Fluid heads with a half-ball base need a bowl; the dolly offers only a round spigot. Design the bracket between them.

From the spigot's axis and the ledge at its foot:

- Spigot: 80 mm diameter, 42 mm high.
- Under the spigot lies a level bar, its top 12 mm below the ledge. It reaches 293 mm to both sides of the axis and is up to 67 mm wide under the bowl's path. The lever of the brake that keeps the bar from turning lies 27 mm below the bar's top. With the brake on, it points 53 degrees away from one end of the bar and reaches 229 mm from the axis.
- Bowl: axis 190 mm away. Its body is 120 mm across and hangs through the bracket. Its 148 mm flange lies on top, with four countersunk M5 holes on 134 mm, at 10, 63, 117 and 170 degrees; 90 degrees points to the spigot.
- A hand must reach the head's tie-down under the bowl. It hangs down to 83 mm below the ledge, and is 64 mm across at the height of the bar's top.
- Load at the bowl: 1,550 N downward.
- The bracket turns to any direction on the spigot and locks by hand.
- Provide for a 14 mm spirit level, 10 mm long, and two M8 accessory points.
- Used outdoors. 40 a year.

I make it one 42 mm thick plate, as high as the spigot, so that the clamp grips the full length. An 80 mm bore with a 6 mm slit closes under an M10 hand lever 58 mm behind the spigot's axis.

With the spigot straight on the bar, the bracket does not turn to any direction with a head in the bowl: the tie-down reaches 71 mm below the bar's top, and strikes the bar within about 20 degrees of it on either side. On its way it also meets the brake lever, and can knock the brake off. So I ask the spigot's designer for an 80 mm riser under the spigot, which takes the tie-down over the bar with 80 − 71 = 9 mm to spare. The lever lies lower still. The bracket fits the raised spigot unchanged, but the camera's lowest position also rises by 80 mm. Without the riser, the head must come out before the bracket swings across the bar or the brake lever.

The other end is a fork round the bowl, 184 mm wide and ending 4 mm past the bowl's centre. That gives all four M5 screws solid metal and leaves the underside open to the hand. The fork's tips take the M8 accessory threads, and one side the level.

A pocket from below, 36 mm deep, saves mass and leaves a 6 mm skin between 18 mm side walls. At its inner end the load gives 1,550 N × 140 mm = 217 N·m on about 14,700 mm³, or 15 MPa. Milling from 6061 plate suits 40 a year; a casting would need a pattern and still need boring. Hard anodising protects it outdoors.

The part in CadQuery (millimetres):

```python
"""Bowl adapter. Clamps on the spigot (a Euro mount) at the origin, and carries the bowl in its fork."""

from math import cos, radians, sin
import cadquery as cq

EURO_D = 80
ADAPTER_T, ADAPTER_W, BOWL_Y, ADAPTER_CLAMP_Y, LEVEL_Y = 42, 184, -190, 58, -95
BOWL_D = 120
BOWL_PCD, BOWL_ANGLES, FORK_THREAD_X = 134, (10, 63, 117, 170), 77
PITCH = {3: 0.5, 4: 0.7, 5: 0.8, 6: 1, 8: 1.25, 10: 1.5, 12: 1.75}
CLEAR = {3: 3.4, 4: 4.5, 5: 5.5, 6: 6.6, 8: 9, 10: 11}
SLIT = 6  # of the clamp


def circle_of(pcd, angles, about=(0, 0)):
    return [(about[0] + pcd / 2 * cos(radians(a)), about[1] + pcd / 2 * sin(radians(a))) for a in angles]


def tapped(work, points, m, depth):
    """Blind threads; the core hole goes two pitches deeper."""
    core = round(m - PITCH[m] + 0.01, 1)
    return work.pushPoints(points).hole(m, depth).pushPoints(points).hole(core, depth + 2 * PITCH[m])


def mirrored(half):
    """An outline that is symmetric about u = 0, from its right half."""
    return [*half, *[(-p[0], *p[1:]) for p in reversed(half) if p[0]]]


half = ADAPTER_W / 2
top = cq.Workplane("XY", origin=(0, 0, ADAPTER_T))
side = cq.Workplane("YZ", origin=(half, LEVEL_Y, ADAPTER_T / 2))
clamp_head = cq.Workplane("YZ", origin=(24, ADAPTER_CLAMP_Y, ADAPTER_T / 2))
clamp_thread = cq.Workplane("YZ", origin=(0, ADAPTER_CLAMP_Y, ADAPTER_T / 2))
fork_end = cq.Workplane("XZ", origin=(0, BOWL_Y - 4, ADAPTER_T / 2))
fork_threads = [(-FORK_THREAD_X, 0), (FORK_THREAD_X, 0)]

# x, y and corner radius
outline = mirrored([(half, BOWL_Y - 4, 6), (half, -60, 20), (54, 28, 30), (24, 43, 8.5), (24, ADAPTER_CLAMP_Y + 12, 4)])
part = cq.Workplane("XY").polyline([p[:2] for p in outline]).close().extrude(ADAPTER_T)
for x, y, r in outline:
    part = part.edges(cq.selectors.NearestToPointSelector((x, y, ADAPTER_T / 2))).fillet(r)

part = part.copyWorkplane(top).pushPoints([(0, 0)]).hole(EURO_D)
part = part.pushPoints([(0, BOWL_Y)]).hole(BOWL_D + 0.2)

slit = cq.Workplane("XY").box(SLIT, ADAPTER_CLAMP_Y + 12, ADAPTER_T, centered=(True, False, False))
pocket = (
    cq.Workplane("XY", origin=(0, -85, 0))
    .box(148, 70, ADAPTER_T - 6, centered=(True, True, False))
    .edges("|Z")
    .fillet(12)
)
part = part.cut(slit).cut(pocket)

part = part.copyWorkplane(clamp_head).hole(CLEAR[10], 24)
part = part.copyWorkplane(clamp_thread).hole(10, 24)
part = tapped(part.copyWorkplane(top), circle_of(BOWL_PCD, BOWL_ANGLES, (0, BOWL_Y)), 5, 13)
part = part.copyWorkplane(side).hole(14, 10)

# threads for accessories
part = part.copyWorkplane(fork_end).pushPoints(fork_threads).cskHole(CLEAR[8], 2 * 1.12 * 8, 90, depth=1)
part = tapped(part, fork_threads, 8, 18)

result = part
```
